A flat aluminium cover closes the cable side of a welding robot's forearm, metal to metal, with screws only at the rear and middle and none round its nose. This seal lies in a groove in the cover, 5 mm wide and 2 mm deep, and must keep out dust and splashed water to IP54. From the wrist axis, the groove's centreline runs through (-238, 35), (-127, 35), (-117, 29), (-104, 29), (-88, 37) and (37, 37) mm, mirrored below the forearm's middle line. The corners are rounded by 16 mm at the rear, 10 mm along the sides and 36.9 mm at the nose. The cover is taken off for cable service. Clamping force at the nose is small, so a stiff seal would lift it. 400 needed a year.

With no screws at the nose, the seal has to close under almost no force. Solid rubber cannot shrink in volume and would prop the cover open. Closed-cell foam compresses easily and still keeps water out.

The strip is 4 mm wide and 3 mm thick. With the cover down on the casting it is squeezed to the groove's 2 mm, a third of its height. It starts with 0.5 mm free at each side of the groove, so it has room to spread and drops in without stretching.

It is cut as one closed ring, 279 mm long and 78 mm wide overall, following the groove's centreline. A strip cut to length would need a joint, and the joint would be the first place to leak. A steel-rule die cuts the whole ring from 3 mm sheet in one stroke, including the inward steps that pass the middle screws.

The model, in CadQuery:

```python
"""Cable cover gasket."""

import cadquery as cq

LEFT_FACE = 55
LEFT_IN = LEFT_FACE
SEAL_LINE = [(-238, -35), (-127, -35), (-117, -29), (-104, -29), (-88, -37), (37, -37)]
SEAL_LINE += [(x, -z) for x, z in SEAL_LINE[::-1]]
SEAL_GROOVE, SEAL_STRIP = (5, 2), (4, 3)  # width and depth; width and thickness

level = LEFT_IN + SEAL_GROOVE[1] / 2  # of its middle
width, t = SEAL_STRIP
low = level - t / 2

# The middle line of the strip, with its corners rounded
line = (
    cq.Workplane("XZ", origin=(0, low, 0))
    .polyline(SEAL_LINE)
    .close()
    .extrude(-t)
    .edges("|Y").edges("not(<X or >X)").fillet(10)
    .edges("|Y").edges("<X").fillet(16)
    .edges("|Y").edges(">X").fillet(36.9)
    .faces("<Y")
    .wires()
    .val()
)


def prism(offset):
    """Extrudes the seal line, moved outward, through the thickness of the strip."""
    return cq.Workplane("XZ", origin=(0, low, 0)).add(line).toPending().offset2D(offset).extrude(-t)


rim = prism(width / 2)
window = prism(-width / 2)

result = rim.cut(window)
```
